Four magazines of up to 85 N each ride on this turning plate. From its axis the bay centres are (72, -50) and the three quarter turns of it, and an 85.5 x 127.8 mm microplate rises through each. From a bay's centre there are 5 mm seat pins at (68, ±41), 8 x 3 mm magnets at (-34, ±70), a sensor's view at (68, 20), and at (69, 0) a release pin whose 5 mm shank needs 9 mm of guide under a 9 mm head sunk 3 mm. Covers take M4 screws at (150, 35) and (142, 75) from the axis, repeated each quarter. The spindle has an 8 mm spigot and four M5 threads on 19 mm. A module 2 pinion of 17 teeth drives it from 197 mm away. Underneath, 4 x 2 mm magnets pass a sensor at (-150, -20): one per station and one 8° off. One per instrument, 150 a year.

The pinion settles the rim: 197 mm at module 2 makes 197 teeth together, so 180 are left for this plate. Cutting them into the rim itself saves a separate ring. The teeth are thinned by 0.12 mm for running play.

The release pin settles the thickness: 9 mm of guide and 3 mm for its head make 12 mm. I mill it from 6061 aluminium, hob the rim and hard anodise it for wear. A 50 µm coat closes a hole by about 0.05 mm, so the seat pins' holes, the release pins' holes, the spigot's hole and the M4 threads are masked.

The ports are 87.4 x 129.8 mm, 1 mm clear of a plate on each side, with 3.5 mm corner radii for the cutter and a 1 mm chamfer below to gather a rising plate. Between neighbouring ports 13.4 mm of metal remains.

Seat pins press into 4.98 mm holes. The magnets are glued in blind pockets, and the M5 heads are sunk 5 mm. A 7 mm hole gives the sensor its view.

The model, in CadQuery:

```python
"""Carrier."""

from math import acos, cos, degrees, pi, radians, sin, tan
import cadquery as cq

CLEAR = {3: 3.4, 4: 4.5, 5: 5.5, 6: 6.6, 8: 9}
PORT = (87.4, 129.8)  # in the carrier
STATION = (72, -50)  # the transfer position
MODULE = 2
BACKLASH = 0.12
CARRIER_Z = 180
SPIGOT_D = 8
SPINDLE_CIRCLE = 19
CARRIER_T = 12
INDEX_AT = (-150, -20)
FLAG_D, FLAG_T, FLAG_ANGLES = 4, 2, (0, 90, 180, 270, -8)  # a magnet confirms each station; the fifth marks the first
TAPPET_X = 69
TAPPET_D = 9
TAPPET_SHANK = 5
TAPPET_NECK = 9
COVER_SCREWS = [(150, 35), (142, 75)]
SEAT_PINS = [(68, -41), (68, 41)]
SEAT_PIN = (5, 20)
SEAT_MAGNETS, SEAT_MAGNET, SIGHT, SIGHT_D = [(-34, -70), (-34, 70)], (8, 3), (68, 20), 7  # a sensor sees each magazine through the carrier
PIN_GRIP = 0.02
QUARTERS = (0, 90, 180, 270)


def polar(r, angle):
    return r * cos(radians(angle)), r * sin(radians(angle))


def circle_of(d, count, start=0):
    return [polar(d / 2, start + 360 * k / count) for k in range(count)]


def turned(points, angles=QUARTERS):
    """The points, turned about the spindle by each angle."""
    turns = [polar(1, a) for a in angles]
    return [(x * c - y * s, x * s + y * c) for c, s in turns for x, y in points]


def in_bays(points):
    """Points of a bay, in all four bays."""
    return turned([(STATION[0] + x, STATION[1] + y) for x, y in points])


def gear(teeth, thickness):
    """Involute spur gear of 20 degrees, a tooth on +x."""
    pitch, alpha = MODULE * teeth / 2, radians(20)
    base, root, tip = pitch * cos(alpha), pitch - 1.25 * MODULE, pitch + MODULE

    def flank(r):
        roll = acos(min(base / r, 1))
        return degrees((pi * MODULE / 2 - BACKLASH) / (2 * pitch) + tan(alpha) - alpha - tan(roll) + roll)

    low, step = root + 0.3 * MODULE, 360 / teeth
    middle = (low + tip) / 2
    wheel = cq.Workplane("XY").moveTo(*polar(low, -flank(low)))
    for a in (k * step for k in range(teeth)):
        wheel = (
            wheel.threePointArc(polar(middle, a - flank(middle)), polar(tip, a - flank(tip)))
            .lineTo(*polar(tip, a + flank(tip)))
            .threePointArc(polar(middle, a + flank(middle)), polar(low, a + flank(low)))
            .threePointArc(polar(root, a + step / 2), polar(low, a + step - flank(low)))
        )
    return wheel.close().extrude(thickness)


carrier = gear(CARRIER_Z, CARRIER_T)

port = cq.Workplane("XY").center(*STATION).rect(*PORT).extrude(CARRIER_T).edges("|Z").fillet(3.5)
for angle in QUARTERS:
    carrier = carrier.cut(port.rotate((0, 0, 0), (0, 0, 1), angle))

# lead-in for the rising plate
carrier = carrier.faces("<Z").edges().filter(lambda e: e.Center().Length < 170).chamfer(1)

carrier = (
    carrier.faces(">Z").workplane(origin=(0, 0, CARRIER_T))
    .pushPoints(in_bays([(TAPPET_X, 0)]))
    .cboreHole(TAPPET_SHANK, TAPPET_D + 0.4, CARRIER_T - TAPPET_NECK)
    .pushPoints(in_bays(SEAT_PINS)).hole(SEAT_PIN[0] - PIN_GRIP)
    .pushPoints(in_bays([SIGHT])).hole(SIGHT_D)
    .pushPoints(in_bays(SEAT_MAGNETS)).hole(SEAT_MAGNET[0] + 0.1, SEAT_MAGNET[1])
    .pushPoints(turned(COVER_SCREWS)).hole(4)
    .pushPoints(circle_of(SPINDLE_CIRCLE, 4)).cboreHole(CLEAR[5], 9, 5)
    .pushPoints([(0, 0)]).hole(SPIGOT_D)
)

flags = cq.Workplane("XY").pushPoints(turned([INDEX_AT], FLAG_ANGLES)).circle((FLAG_D + 0.1) / 2).extrude(FLAG_T)
carrier = carrier.cut(flags)

result = carrier
```
